On a toy workbench, this flat link ties a peg in the front row to one in the rear row.

With the front peg as datum, the rear one is 39 mm along the bench and 62 mm across it.
- Pegs have springy shanks up to 16.9 mm across and 27 mm caps, which should stay within the link's width.
- Midway between them a third peg, or a 12 mm bolt, should be able to pass through, with at least 7 mm of freedom each way along the link.
- Gears in the same layer are 5 mm thick.

The pegs go in with a hammer, so the link is struck now and then, and it also gets dropped. Indoor use, in a bright colour. We use three a set, 60,000 a year.

The two seats are √(39² + 62²) = 73.2 mm apart, and that fixes the eye centres. Each eye is 17 mm, just free on the peg.

For the third fixing I cut a window in the middle, 17 mm wide and 32 long. A 16.9 mm peg can then shift 7.5 mm either way. The window's corners are 6.5 mm in radius, tighter than the peg, so it can reach the very end. A bolt has more room still.

The bar is 30 mm wide with round ends, 103 long, and covers the 27 mm caps. Beside the window 6.5 mm of wood remains on each side, and 12 between window and eyes. Solid wood could split along those narrow sides under a hammer blow, so the link is 5 mm plywood. It is routed from nested sheets, tumbled and painted.

The part in CadQuery (millimetres):

```python
"""Yellow strip."""

from math import hypot
import cadquery as cq

GRID = 37.5
PEG_ROW = 31
FRONT_PEG_X = 36
PLY, STRIP_W, PEG_EYE = 5, 30, 17
LINK = (2 * GRID - FRONT_PEG_X, 2 * PEG_ROW)  # a yellow strip spans a front and a rear peg
YELLOW_L, YELLOW_SLOT, YELLOW_SLOT_R = hypot(*LINK), 32, 6.5


def strip(length, eyes=()):
    """Round-ended, with the first end's centre at the origin. eyes: (x, diameter)."""
    piece = cq.Workplane("XY").moveTo(length / 2, 0).slot2D(length + STRIP_W, STRIP_W)
    for x, d in eyes:
        piece = piece.moveTo(x, 0).circle(d / 2)
    return piece.extrude(PLY)


slot = (
    cq.Workplane("XY")
    .moveTo(YELLOW_L / 2, 0)
    .rect(YELLOW_SLOT, PEG_EYE)
    .extrude(PLY)
    .edges("|Z")
    .fillet(YELLOW_SLOT_R)
)

result = strip(YELLOW_L, eyes=[(0, PEG_EYE), (YELLOW_L, PEG_EYE)]).cut(slot)
```
